This part carries one drive wheel's gearbox and lets it ride up and down in a patrol robot. The datum is the wheel axis at the part's inner face; outward and up are positive.
- Gearbox, entering from inside: 60 square, flange face 28 outward, pilot 50, four M5 on a 70 circle, screwed from the wheel side.
- Wheel: its inner face turns 48 outward.
- Two upright 16 mm shafts: 20 outward, 68 before and behind the axis. Each runs in two flanged ball bushes (sleeve 28, 31 long past the seat; flange 48; four M4 on 38), seated at height 140 from above and 35 from below.
- Spring, 32 across, midway between the shafts, seated at height 98 round an M8 rod that screws in 25.
- The lower part passes a slot 84 wide in the base plate.

Loads at the floor, 100 below the axis and 73 outward: 450 N up, 400 N fore and aft. 120 a year.

The bush bores must be parallel, and lie in a plane parallel to the gearbox face, or the bushes bind and the wheel toes. So I mill one piece from 40 mm 6061 plate and bore each pair of bush seats in line, rather than bolt up a bracket.

The 400 N at the floor puts about 570 N fore and aft on each lower bush, with the bush centres 80 apart.

The outline is a T. A stem 72 wide passes the 84 slot, and shoulders 184 wide hold the bushes. A 63 square pocket, 28 deep, takes the gearbox and leaves a 12 mm wall for its flange. The M5 heads are sunk 5.5 into that wall, just below its face, and the wheel runs 8 away.

The top is cut down to height 108 between the bushes. From there a 34 mm pocket, 10 deep, keeps the spring in place, with the rod's M8 thread in its floor. Tapped holes for the bushes are 10 deep.

CAD program (FreeCAD, mm):

```python
"""Wheel bracket. Carries the gearbox and slides on the guide shafts. The origin is on the axle, at the inner face."""

import math
import FreeCAD as App
import Part
from FreeCAD import Vector

CLEAR = {3: 3.4, 4: 4.5, 5: 5.5, 6: 6.6, 8: 9}  # clearance holes, by thread


def sin(degrees):
    return math.sin(math.radians(degrees))


def cos(degrees):
    return math.cos(math.radians(degrees))


def ring(d, count, start=0):
    return [(d / 2 * cos(start + k * 360 / count), d / 2 * sin(start + k * 360 / count)) for k in range(count)]


def shifted(spots, x, y):
    return [(u + x, v + y) for u, v in spots]


def rounded_face(corners):
    """A face in XY from square corners, each given as (x, y, radius)."""
    points = [Vector(x, y, 0) for x, y, r in corners]
    arcs = []
    for k, (x, y, r) in enumerate(corners):
        p = points[k]
        back = (points[k - 1] - p).normalize() * r
        ahead = (points[(k + 1) % len(points)] - p).normalize() * r
        middle = p + (back + ahead) * (1 - math.sqrt(0.5))
        arcs.append((p + back, middle, p + ahead))
    edges = []
    for k, (start, middle, end) in enumerate(arcs):
        edges.append(Part.LineSegment(arcs[k - 1][2], start).toShape())
        edges.append(Part.Arc(start, middle, end).toShape())
    return Part.Face(Part.Wire(edges))


def drill(plane, x, y, z, radius, depth):
    """A cylinder that goes down from a point of the plane's frame."""
    return Part.makeCylinder(radius, depth, plane.multVec(Vector(x, y, z)), plane.Rotation.multVec(Vector(0, 0, -1)))


FRAME_60 = 60
PILOT_60 = 50
BOLTS_60 = ring(70, 4, 45)
SLIDER_T = 40
SLIDER_POCKET = 28
SLIDER_W = 184
STEM_W = 72
WAIST_W = 88
SLIDER_CBORE = 5.5
SLIDER_LOW, SLIDER_NECK, SPRING_SEAT, SLIDER_WAIST, SLIDER_TOP = -38, 35, 98, 108, 140  # heights above the axle
GUIDE_Y = 68
BUSH_D = 28
BUSH_BOLTS = ring(38, 4, 45)
SPRING_D = 32
SPRING_POCKET_D = SPRING_D + 2
ROD_IN = 25


def slider_outline():
    half = [(STEM_W / 2, SLIDER_LOW, 8), (STEM_W / 2, SLIDER_NECK, 8), (SLIDER_W / 2, SLIDER_NECK, 3), (SLIDER_W / 2, SLIDER_TOP, 3), (WAIST_W / 2, SLIDER_TOP, 3), (WAIST_W / 2, SLIDER_WAIST, 8)]
    return rounded_face(half + [(-x, y, r) for x, y, r in reversed(half)])


def gearbox_pocket():
    a = (FRAME_60 + 3) / 2
    return rounded_face([(-a, -a, 8), (a, -a, 8), (a, a, 8), (-a, a, 8)])


SLIDER_FACE = App.Placement(Vector(0, 0, SLIDER_T), App.Rotation())
SLIDER_HEAD = App.Placement(Vector(0, SLIDER_TOP, SLIDER_T / 2), App.Rotation(Vector(1, 0, 0), -90))  # the seats of the upper bushes' flanges
SLIDER_CHIN = App.Placement(Vector(0, SLIDER_NECK, SLIDER_T / 2), App.Rotation(Vector(1, 0, 0), 90))  # and of the lower ones'
BUSH_SPOTS = [(-GUIDE_Y, 0), (GUIDE_Y, 0)]
BUSH_SCREWS, BUSH_THREAD = [spot for x, y in BUSH_SPOTS for spot in shifted(BUSH_BOLTS, x, y)], 10

bracket = slider_outline().extrude(Vector(0, 0, SLIDER_T))
bracket = bracket.cut(gearbox_pocket().extrude(Vector(0, 0, SLIDER_POCKET)))
bracket = bracket.cut(Part.makeCylinder(PILOT_60 / 2, SLIDER_T))
bracket = bracket.cut(Part.makeCone(PILOT_60 / 2 + 0.5, PILOT_60 / 2, 0.5, Vector(0, 0, SLIDER_POCKET)))

for x, y in BOLTS_60:
    bracket = bracket.cut(drill(SLIDER_FACE, x, y, 0, CLEAR[5] / 2, SLIDER_T))
    bracket = bracket.cut(drill(SLIDER_FACE, x, y, 0, 5, SLIDER_CBORE))

bracket = bracket.cut(drill(SLIDER_HEAD, 0, 0, SLIDER_WAIST - SLIDER_TOP, SPRING_POCKET_D / 2, SLIDER_WAIST - SPRING_SEAT))
bracket = bracket.cut(drill(SLIDER_HEAD, 0, 0, SPRING_SEAT - SLIDER_TOP, 3.4, ROD_IN + 5))
bracket = bracket.cut(drill(SLIDER_HEAD, 0, 0, SPRING_SEAT - SLIDER_TOP, 4, ROD_IN + 2))

for x, y in BUSH_SPOTS:
    bracket = bracket.cut(drill(SLIDER_HEAD, x, y, 0, BUSH_D / 2, SLIDER_TOP - SLIDER_NECK))
for plane in (SLIDER_HEAD, SLIDER_CHIN):
    down = plane.Rotation.multVec(Vector(0, 0, -1))
    for x, y in BUSH_SPOTS:
        bracket = bracket.cut(Part.makeCone(BUSH_D / 2 + 0.5, BUSH_D / 2, 0.5, plane.multVec(Vector(x, y, 0)), down))
    for x, y in BUSH_SCREWS:
        bracket = bracket.cut(drill(plane, x, y, 0, 1.65, BUSH_THREAD + 3))
        bracket = bracket.cut(drill(plane, x, y, 0, 2, BUSH_THREAD))

result = bracket.removeSplitter()
Part.show(result)
```
